A plain 3.17 mm motor shaft has to be gripped so that it can drive a fan at 19,000 rpm, with a peak torque of 0.20 N m. The shaft stands 11.5 mm out of the motor's top face, which is the datum. Around it, from 2 mm up, sits a collar whose bore tapers by 12 degrees a side, from 8.8 mm down to 6.3 mm. An M6 nut, with its thread from 13.65 to 21.65 mm, bears on that collar and pulls this part up into it with 1.2 kN. From above, an M3 screw for the fan's nose cone reaches down to 16.15 mm and needs a thread; the cone's post rests on top of the nut, and nothing may stand above it. Twenty are needed a year.

The pull of the nut should become grip on the shaft, so this is a slit cone with a threaded stud on top, turned from bar in one piece. The cone matches the collar's 12 degrees. With friction of 0.15, the grip is 1,200 N / tan(12 + 8.5 degrees) x 0.15 x 1.585 mm, or about 0.76 N m, more than three times the peak.

The bore is reamed to 3.175 mm and is 12.5 mm deep, so the shaft ends 1 mm short of its end. A 0.6 mm slit across the cone stops at 10.5 mm, below the thread, which starts at 12 mm.

The weakest section is the thread over the end of the bore: 20.1 - 7.9 = 12.2 mm², or about 100 MPa. I take 7075-T6 for its margin there. The top ends at 21 mm, 0.65 mm below the nut's face, and holds an M3 thread 6.5 mm deep.

CAD program (FreeCAD, mm):

```python
"""Collet. A slit cone that grips the 3.17 mm shaft, with an M6 stud for the nut and an M3 hole for the spinner"""

import math
import FreeCAD as App
import Part
from FreeCAD import Vector

COLLET_L = 21
STUD_D = 6
CONE_D = 9
CONE_ANGLE = 12
CONE_LAND = 1.5
CONE_L = (CONE_D - STUD_D) / 2 / math.tan(math.radians(CONE_ANGLE))
COLLET_BORE, COLLET_BORE_L, SLIT_W, SLIT_L = 3.175, 12.5, 0.6, 10.5  # the bore is reamed 1/8 inch
NOSE_TAP_L = 6.5
NOSE_DRILL_D = 2.5
CHAMFER, SMALL_CHAMFER = 0.5, 0.3

stud, bore, core, top = STUD_D / 2, COLLET_BORE / 2, NOSE_DRILL_D / 2, COLLET_L
points = [(bore + SMALL_CHAMFER, 0), (CONE_D / 2, 0), (CONE_D / 2, CONE_LAND), (stud, CONE_LAND + CONE_L), (stud, top - CHAMFER), (stud - CHAMFER, top),
          (1.5, top), (1.5, top - NOSE_TAP_L), (core, top - NOSE_TAP_L), (core, COLLET_BORE_L + (bore - core) / math.tan(math.radians(59))),
          (bore, COLLET_BORE_L), (bore, SMALL_CHAMFER)]
profile = Part.Face(Part.makePolygon([Vector(r, 0, z) for r, z in points + points[:1]]))
part = profile.revolve(Vector(0, 0, 0), Vector(0, 0, 1), 360)
slit = Part.makeBox(2 * CONE_D, SLIT_W, SLIT_L, Vector(-CONE_D, -SLIT_W / 2, 0))

result = part.cut(slit)
Part.show(result)
```
